Background: an exoskeleton's ankle frame is driven from its outer side and needs a second support between the drive and the wearer's shoe. Datum: ankle axis, on the drive housing's inner face.

- Support: a 25 × 42 × 9 mm ball bearing on a journal of the housing, beginning 1 mm off the face.
- Cross bars: ends 1 mm off the face, 15 × 48 mm, centred 98.5 mm behind and 148.5 mm ahead of the axis. Each has two M6 threads at ±7 mm of height and two 5 mm dowels at ±18.5 mm, 8 mm proud.
- Stop: a 10 mm housing pin, 39.5 mm behind the axis at mid-travel, stands 8 mm out of the face. It must end the travel at ±20° against 217 Nm.
- Encoder: a magnetic ring, 47 × 62 × 2 mm, turns with this piece, 1 mm from a read head that is flush with the housing's face.
- Room toward the shoe: 13 mm from the face, screw heads included.
- Two a year.

Bearing, encoder ring and travel stop all have to fit into 12 mm, so I put them on one face as nested rings. The bearing's seat is in the middle, 9 mm deep. Round it is a 2 mm bed that sets the magnetic ring flush, which gives the 1 mm gap. Outside that is the stop's arc slot.

The plate is 11 mm of 7075-T6, milled from both faces. That leaves 1.5 mm behind the bearing. At the stop, 217 Nm on a 39.5 mm radius is 5.5 kN. The pin bears on about 6 mm of its length, so the slot's end sees some 90 MPa.

Arms run from a 96 mm disc to both cross bars. Pockets in the arms, and an arc on the side of the disc away from the stop, are cut to a 2 mm skin. The M6 heads are sunk by 7.5 mm, so nothing stands out toward the shoe.

The model, in OpenSCAD:

```openscad
// Inner ankle cheek. The origin is on the ankle's axis, 30 mm outward of the housing's inner face; x points outward, y backward, z up.

$fn = 192;
eps = 0.01;

ANKLE_Y = 80;
ANKLE_RANGE = 20;
LEAD = 0.5;  // lead-in chamfers
BEARING_6905 = [25, 42, 9];
SEAT = BEARING_6905[1] + 0.02;  // G7: the outer rings slide in by hand
CLEARANCE = 6.6;  // M6
COUNTERBORE = 11;
DOWEL_SLIP = 5.03;
SLOT_PLAY = 0.3;  // each side of a stop pin
BARREL = 96;
INNER_FACE = -30;
STOP_RADIUS = 39.5;
DRIVE_STOP = 10;
DRIVE_STOP_SLOT = 7.5;  // at peak torque the pin bears on its slot's end with some 90 MPa
RING = [47, 62];  // magnetic ring of the joint encoder
CHEEK = 10;
INNER_CHEEK = 11;
CHEEK_GAP = 1;
CHEEK_FACE = INNER_FACE - CHEEK_GAP;
CHEEK_SINK = 6.5;
BRIDGE_WIDE = 48;
FORK_SCREWS = [7, -7];
FORK_DOWELS = [18.5, -18.5];
FOOT_Y = 55;
ANKLE_BACK = ANKLE_Y - FOOT_Y;
TRAY_LONG = 252;
POST_GAP = 2;
POST_FACE = TRAY_LONG / 2 + POST_GAP;
GIMBAL_THICK = 15;  // a cross bar, and the groove in it for the foot's mount
GIMBAL_HIGH = BRIDGE_WIDE;
GIMBAL_GROOVE = 3;
GIMBAL_FACE = POST_FACE + GIMBAL_GROOVE;
GIMBAL_Y = GIMBAL_FACE - GIMBAL_THICK / 2;
GIMBAL_SCREWS = [for (way = [1, -1], z = FORK_SCREWS) [way * GIMBAL_Y - ANKLE_BACK, z]];
GIMBAL_DOWELS = [for (way = [1, -1], z = FORK_DOWELS) [way * GIMBAL_Y - ANKLE_BACK, z]];
GIMBAL_ENDS = [for (way = [1, -1])
    [for (z = [-GIMBAL_HIGH / 2, GIMBAL_HIGH / 2]) [way * GIMBAL_FACE - ANKLE_BACK, way * z]]];
POCKETS = [[[-93, 0], [88, 42]], [[69, 0], [38, 42]]];  // [centre, size]


// A stepped bore down from z = 0: [diameter, down to depth] for each step.
module bored(steps, lead = LEAD) {
    for (step = steps)
        translate([0, 0, -step[1]])
            cylinder(d = step[0], h = step[1] + eps);
    if (lead > 0)
        translate([0, 0, -lead])
            cylinder(d1 = steps[0][0], d2 = steps[0][0] + 2 * (lead + eps), h = lead + eps);
}

// Sinks a 2D shape to a depth below z = 0.
module pocket(depth) {
    translate([0, 0, -depth])
        linear_extrude(depth + eps)
            children();
}

module slot_arc(radius, first, last, wide) {
    n = ceil((last - first) / 360 * $fn);
    angles = [for (k = [0 : n]) first + (last - first) * k / n];
    polygon(concat(
        [for (a = angles) (radius + wide / 2) * [cos(a), sin(a)]],
        [for (k = [n : -1 : 0]) (radius - wide / 2) * [cos(angles[k]), sin(angles[k])]]
    ));
    for (a = [first, last])
        rotate(a) translate([radius, 0]) circle(d = wide);
}

// The slot in which a pin on that radius travels from one angle to the other.
module stop_slot(radius, pin, first, last) {
    slack = SLOT_PLAY / radius * 180 / PI;
    slot_arc(radius, first + slack, last - slack, pin + 2 * SLOT_PLAY);
}

module rounded_rectangle(size, r) {
    offset(r = r) square([size[0] - 2 * r, size[1] - 2 * r], center = true);
}

// A disc that runs out to each end, a list of corners.
module cheek_outline(diameter, ends) {
    offset(r = 4) offset(delta = -4)
        hull() {
            circle(d = diameter);
            polygon(concat(ends[0], ends[1]));
        }
}

// Drawn with its outer face on z = 0.
// The stop slot lies about the angle middle, and ends the joint's travel.
module inner_cheek(ends, screws, dowels, middle, travel, pockets) {
    first = middle - travel / 2;
    last = middle + travel / 2;
    wide = BEARING_6905[2];
    difference() {
        translate([0, 0, -INNER_CHEEK])
            linear_extrude(INNER_CHEEK)
                cheek_outline(BARREL, ends);

        bored([[SEAT, wide], [37, wide + 0.5]]);

        // bed of the magnetic ring
        pocket(2)
            difference() {
                circle(d = RING[1]);
                circle(r = RING[0] / 2 - 0.5);
            }

        pocket(DRIVE_STOP_SLOT)
            stop_slot(STOP_RADIUS, DRIVE_STOP, first, last);

        // lightening
        pocket(INNER_CHEEK - 2) {
            slot_arc(STOP_RADIUS, last + 30, first + 330, 12);
            for (p = pockets)
                translate(p[0]) rounded_rectangle(p[1], 7);
        }

        // screws, counterbored from the inner face
        for (spot = screws)
            translate([spot[0], spot[1], -INNER_CHEEK])
                mirror([0, 0, 1])
                    bored([[COUNTERBORE, INNER_CHEEK - CHEEK + CHEEK_SINK],
                           [CLEARANCE, INNER_CHEEK + eps]], lead = 0);

        // dowels
        for (spot = dowels)
            translate([spot[0], spot[1], 0])
                bored([[DOWEL_SLIP, INNER_CHEEK + eps]]);
    }
}


translate([CHEEK_FACE, 0, 0])
    rotate([90, 0, 90])
        inner_cheek(GIMBAL_ENDS, GIMBAL_SCREWS, GIMBAL_DOWELS, 0, 2 * ANKLE_RANGE, POCKETS);
```
